A lashing eye is screwed to each side of a rover's hull, and the wall there is only 3 mm aluminium sheet. Design the reinforcement behind it, inside the hull.

Take the eye's centreline as x = 0, forward positive, and the lower edge of its foot as z = 0. The foot is 54 mm wide and 48 mm high. Four M6 screws pass through at x = ±14, z = 8 and 38, with lock nuts inside. A horizontal rib, 5 mm thick, stands against the wall with its middle at z = 19; it starts at x = -3 and runs forward to the front wall at x = 107. The hull's upper bend begins at z = 48.5.

A strap may pull the eye outward with 2,000 N at z = 104. Each upper screw then sees about 2.6 kN. We build 8 a year, and one piece should serve both sides.

The upper screws would pull their nuts into 3 mm sheet, so the plate must spread 2.6 kN per screw over a larger patch of wall. I use 5 mm 5052-H32, which welds to the sheet hull, and make it 140 x 100 mm against the eye's 54 x 48 mm foot. With the wall, the screws clamp 8 mm.

The top edge stops at z = 48, just under the hull's bend, so about half of the plate hangs below the foot. The rib crosses the upper half. Rather than split the plate, I cut a 5.4 mm slot from x = -3 to the front edge, and the plate slides over the rib. As drawn, the slot ends just where the rib starts, which leaves no play lengthwise: a rib welded in slightly too far back would keep the plate's holes from meeting the wall's. The slot must start at x = -5 before the plate is cut. The two can then be welded together, which gives the pull a way into the rib.

Laser cutting makes outline, slot and the four 6.6 mm holes in one pass. The corners have a 12 mm radius. The plate is flat and has no handed features, so it fits left and right.

The model, in CadQuery:

```python
"""Eye doubler. Inside the wall, slotted over the front rib. x = 0 is the eye's centreline; the lower edge of its foot is at z = 816 here."""

import cadquery as cq

CLEAR = {2: 2.4, 2.5: 2.9, 3: 3.4, 4: 4.5, 5: 5.5, 6: 6.6, 8: 9, 10: 11}
CROSS_RIB_H = 110
CROSS_RIB_T = 5
SHELF_Z = 835
HULL_X = (-470, 434)
FRONT_T = 5
EYE_X = 322
EYE_SPAN = (816, 930)
EYE_FOOT, EYE_SCREW_Z, DOUBLER = (48, 16), (824, 854), (140, 100, 5)  # the foot's height and its depth out from the wall; the screws' heights; the plate's length, height and thickness


def both(half, middle=0):
    return middle - half, middle + half


def eye_screws():
    return [(x, z) for x in both(14) for z in EYE_SCREW_Z]


length, height, t = DOUBLER
slot = (
    cq.Workplane("XZ")
    .center(HULL_X[1] - FRONT_T - CROSS_RIB_H / 2 - EYE_X, SHELF_Z)
    .rect(CROSS_RIB_H, CROSS_RIB_T + 0.4)
    .extrude(t, both=True)
)
plate = (
    cq.Workplane("XZ")
    .center(0, EYE_SPAN[0] + EYE_FOOT[0] - height / 2)
    .rect(length, height)
    .extrude(t / 2, both=True)
    .edges("|Y")
    .fillet(12)
    .cut(slot)
    .faces("<Y")
    .workplane(origin=(0, 0, 0))
    .pushPoints(eye_screws())
    .hole(CLEAR[6])
)

result = plate
```
